- Covers the top of a robot trolley's back, where the torso's rear shell leaves a wide opening round the neck.
- Datum: the neck's vertical axis and the shell's top rim.
- Shell: ABS, 183 mm radius in side view about a centre 162 mm below the rim, and 400 mm radius across. The part lies on its outside for good, with no screws showing.
- Neck: a round base, 255 mm across, starts 6 mm above the rim. It must not touch, and its lower edge should be hidden.
- Front: a matching piece meets this one at the neck's middle plane. They are fitted separately.
- The shell's rounded edges begin about 169 mm either side.
- Wiped daily with disinfectant, so no tight inside corners.
- 200 a year, with little tooling money.

A collar and a bib in one piece close the opening and leave no joint to clean between them. I vacuum-form it from ABS, 3 mm thick, then rout the outline. Cement bonds it to the ABS shell.

The bib repeats the shell's two curves with 0.15 mm in between for the cement. It is 292 mm wide, so it ends before the shell's rounded edges. Its lower edge is an arc that hangs 68 mm below the rim at the middle, which gives the bond its area.

The collar is 282 mm across and rises to 11 mm above the rim. That hides the neck's lower 5 mm, with about 1.7 mm of air round it. An 8 mm radius blends collar into bib, for the cloth and for the hot sheet alike. The bib's own edge, left bare, would miss the cloth's need: it stands 3 mm proud of the shell, and at the middle it leaves a sharp corner of about 60° under it. So once the cement has set, and before the shell is fitted, I fill that corner all along the edge with neutral silicone sealant, smoothed from the bib's face to the shell over about 6 mm. The cloth then meets a slope of about 1 in 2. The sealant stops at the seam at the middle plane, so that the front and back still come apart.

At the middle plane it stops 0.5 mm short, half of a 1 mm seam.

The model, in CadQuery:

```python
"""Rear yoke.

Z runs up the neck's axis. Heights in the constants count from the floor, with the shell's top rim at 830; the solid's z = 0 lies 317 below that rim.
It is drawn on the torso's front, toward -y: turn it half round z to stand it at the back.
The silicone sealant along the bib's edge is laid after bonding, and isn't drawn.
"""

import math
import cadquery as cq

WALL = 3  # the shells' mean wall
PANEL_GAP = 1  # between shells that are screwed on one by one: the scatter of two formed rims
TORSO_Z, TORSO_SPAN = 513, 310  # middle height, distance between the slot's centres
CROWN_R = 183
BULGE_R = 400
EDGE_HALF, EDGE_R, EDGE_SLOPE = 178, 24, 62  # the rounded edge toward the side panels
PANEL_R = 139
YOKE_GAP, YOKE_HALF, BIB_R, BIB_CORNER = 0.15, 146, 260, 70
BACK_BIB_LOW = 762
COLLAR_R, COLLAR_FOOT_R, COLLAR_EDGE, COLLAR_TOP, COLLAR_BLEND = 141, 136, 835, 841, 8


def sin(degrees):
    return math.sin(math.radians(degrees))


def tan(degrees):
    return math.tan(math.radians(degrees))


def barrel(inset):
    """The torso's upper end, from the slot's upper centre upward."""
    foot = EDGE_HALF + PANEL_R / tan(EDGE_SLOPE) - inset / sin(EDGE_SLOPE)
    height = CROWN_R + 20
    profile = (
        cq.Sketch()
        .push([(0, CROWN_R - BULGE_R)])
        .circle(BULGE_R - inset)
        .reset()
        .push([(0, height / 2)])
        .trapezoid(2 * foot, height, EDGE_SLOPE, mode="i")
        .reset()
        .vertices(">Y")
        .fillet(EDGE_R - inset)
        .reset()
    )
    return (
        cq.Workplane("XY", origin=(0, 0, TORSO_SPAN / 2))
        .placeSketch(profile)
        .revolve(180, (0, 0, 0), (1, 0, 0))
    )


def collar(inset):
    edge = COLLAR_EDGE - TORSO_Z
    # the inner side starts beyond the axis, so that the inset brings it onto the axis
    outline = (
        cq.Workplane("XZ")
        .polyline(
            [
                (-inset, edge + 25),
                (COLLAR_R - 30, edge + 25),
                (COLLAR_R, edge),
                (COLLAR_FOOT_R - 4, edge - 110),
                (-inset, edge - 110),
            ]
        )
        .close()
    )
    if inset:
        outline = outline.offset2D(-inset, "intersection")
    rounded = outline.val().fillet2D(5 - inset, outline.vertices(">X").vals())
    return (
        cq.Workplane("XZ")
        .add(rounded)
        .toPending()
        .revolve(360, (0, 0, 0), (0, 1, 0))
    )


def yoke_body(inset):
    # the only free-form edge is the one where the collar meets the barrel
    return (
        barrel(inset - WALL - YOKE_GAP)
        .union(collar(inset))
        .edges("%BSPLINE")
        .fillet(COLLAR_BLEND + inset)
    )


def bib(low):
    """The bib as seen from the front, run through the torso's front half."""
    bottom, top = low - TORSO_Z, COLLAR_TOP - TORSO_Z
    corner = bottom + BIB_R - math.sqrt(BIB_R**2 - YOKE_HALF**2)
    return (
        cq.Workplane("XZ")
        .workplane(offset=PANEL_GAP / 2)
        .moveTo(-YOKE_HALF, top)
        .lineTo(-YOKE_HALF, corner)
        .threePointArc((0, bottom), (YOKE_HALF, corner))
        .lineTo(YOKE_HALF, top)
        .close()
        .extrude(2 * CROWN_R)
        .edges("|Y")
        .edges("<Z")
        .fillet(BIB_CORNER / 4)
    )


result = yoke_body(0).cut(yoke_body(WALL)).intersect(bib(BACK_BIB_LOW))
```
